Under a mower's deck a belt runs from the crankshaft to a generator, just above the blade, and this guard keeps stones and grass off it. Datum: the crankshaft's axis, u toward the generator, v across, depth down from the deck's underside. The crankshaft's pulley is 94 mm in diameter; the other, 58 mm, is at u = 201 and can move 9 mm further out. Its shaft ends at a depth of 45. The blade's hub has a 42 mm neck and, from a depth of 60.5, an 80 mm flange. The blade, 76 mm wide at the hub, is bolted under that flange, with its top at a depth of 72.5. A separate guard covers everything behind u = 0. M6 threads are at u = 35 and 140, v = ±66; other fasteners begin at v = ±80. The guard must come off without drawing the hub. One per mower, 1,000 a year.

The floor must pass between the shaft's end at 45 and the hub's flange at 60.5. A pan 50 mm deep in 2 mm sheet leaves 3 mm above and 10.5 mm below. It is 110 mm wide, so the larger pulley has 6 mm on each side.

It is laser-cut S235, folded to a pan with two 21 mm flanges. These end at v = ±76, clear of the other fasteners, and carry four 6.6 mm holes. The end wall's inner face is at u = 253, so the generator's pulley keeps 14 mm even when it is moved fully out. That wall is folded up from the floor and is narrower than the pan, which leaves its two bends free.

The guard ends just past the crankshaft's axis, in half of a 48 mm hole round the neck. With its bolts out and the blade turned square to it, it drops into the 10.5 mm gap, slides 42 mm away from the hub and comes down past the flange and the blade, which reach 40 and 38 mm from the axis.

CAD program (build123d, mm):

```python
"""Belt guard. x is the brief's u and y its v; z is up from the deck's underside, so depths are negative."""

import math
from build123d import *

X, Y, Z = Vector(1, 0, 0), Vector(0, 1, 0), Vector(0, 0, 1)
CUT = Mode.SUBTRACT
COVER_T = 2
DECK_T = 3
FRAME_T = 4
YOKE_T = 5
PLATE_T = 6
BEND_R = {COVER_T: 2, DECK_T: 3, FRAME_T: 4, YOKE_T: 5, PLATE_T: 8}
CLEAR = {3: 3.4, 4: 4.5, 6: 6.6, 8: 9, 10: 11}
BLADE_HUB_NECK = 42
GUARD_W, GUARD_DEPTH, GUARD_FLANGE, GUARD_ENDS, GUARD_GAP = 110, 50, 21, (-60, 250), 0.5
SEAT_BOLTS, CLINCH_BOLTS = ([(u, v) for u in row for v in (-66, 66)] for row in ((-35, 35), (140,)))  # the guards' bolts


def at_x(x):
    """The plane square to x; a sketch's first axis is y, its second z."""
    return Plane((x, 0, 0), x_dir=Y, z_dir=X)


def at_y(y):
    """The plane square to y; a sketch's first axis is x, its second z."""
    return Plane((0, y, 0), x_dir=X, z_dir=-Y)


def at_z(z):
    return Plane.XY.offset(z)


def rounded_edges(points, closed=True):
    """Lines through (u, v) or (u, v, radius), with an arc at each corner that has a radius."""
    corners, spots = [], [Vector(p[0], p[1]) for p in points]
    for k, (point, spot) in enumerate(zip(points, spots)):
        if len(point) == 2 or not point[2]:
            corners.append([spot])
            continue
        back, on = (spots[k - 1] - spot).normalized(), (spots[(k + 1) % len(spots)] - spot).normalized()
        half = math.acos(back.dot(on)) / 2
        reach, rise = point[2] / math.tan(half), point[2] / math.sin(half) - point[2]
        corners.append([spot + back * reach, spot + (back + on).normalized() * rise, spot + on * reach])
    edges = []
    for corner, following in zip(corners, corners[1:] + corners[:closed]):
        if len(corner) == 3:
            edges.append(Edge.make_three_point_arc(*corner))
        if (following[0] - corner[-1]).length > 1e-6:
            edges.append(Edge.make_line(corner[-1], following[0]))
    return edges


def outline(plane, points):
    return plane * Face(Wire(rounded_edges(points)))


def folded(plane, line, t):
    """The section of a bent sheet, which lies on the left of the line."""
    spots, r = [Vector(*p) for p in line], BEND_R[t]
    ways = [(b - a).normalized() for a, b in zip(spots, spots[1:])]
    near, far = [], []
    for spot, before, after in zip(spots, ways[:1] + ways, ways + ways[-1:]):
        across, turn = spot + Z.cross(before + after) * (t / (1 + before.dot(after))), round(before.cross(after).Z, 6)
        near.append((spot.X, spot.Y, turn and r + t * (turn > 0)))
        far.append((across.X, across.Y, turn and r + t * (turn < 0)))
    return outline(plane, near + far[::-1])


def disc(plane, centre, d):
    return plane * Pos(*centre) * Face(Wire.make_circle(d / 2))


def holes(plane, centres, d, reach=20):
    """Holes through what lies within reach of the plane."""
    extrude([disc(plane, centre, d) for centre in centres], reach, both=True, mode=CUT)


end = GUARD_ENDS[1]

half, edge, bend, way = GUARD_W / 2, GUARD_W / 2 + GUARD_FLANGE, BEND_R[COVER_T] + COVER_T, 1 if end > 0 else -1
mouth, wall = way * GUARD_GAP / 2, end + way * (bend + 1)
with BuildPart() as guard:
    line = [(-edge, -COVER_T), (-half, -COVER_T), (-half, -GUARD_DEPTH), (half, -GUARD_DEPTH), (half, -COVER_T), (edge, -COVER_T)]
    extrude(folded(at_x(mouth), line, COVER_T), abs(end - mouth), X * way)
    extrude(folded(at_y(bend + 1 - half), [(end - way, -GUARD_DEPTH), (wall, -GUARD_DEPTH), (wall, -1)][::way], COVER_T), GUARD_W - 2 * bend - 2, Y)
    holes(Plane.XY, [bolt for bolt in SEAT_BOLTS + CLINCH_BOLTS if bolt[0] * way > 0], CLEAR[6])
    holes(at_z(-GUARD_DEPTH), [(0, 0)], BLADE_HUB_NECK + 6)

result = guard.part
```
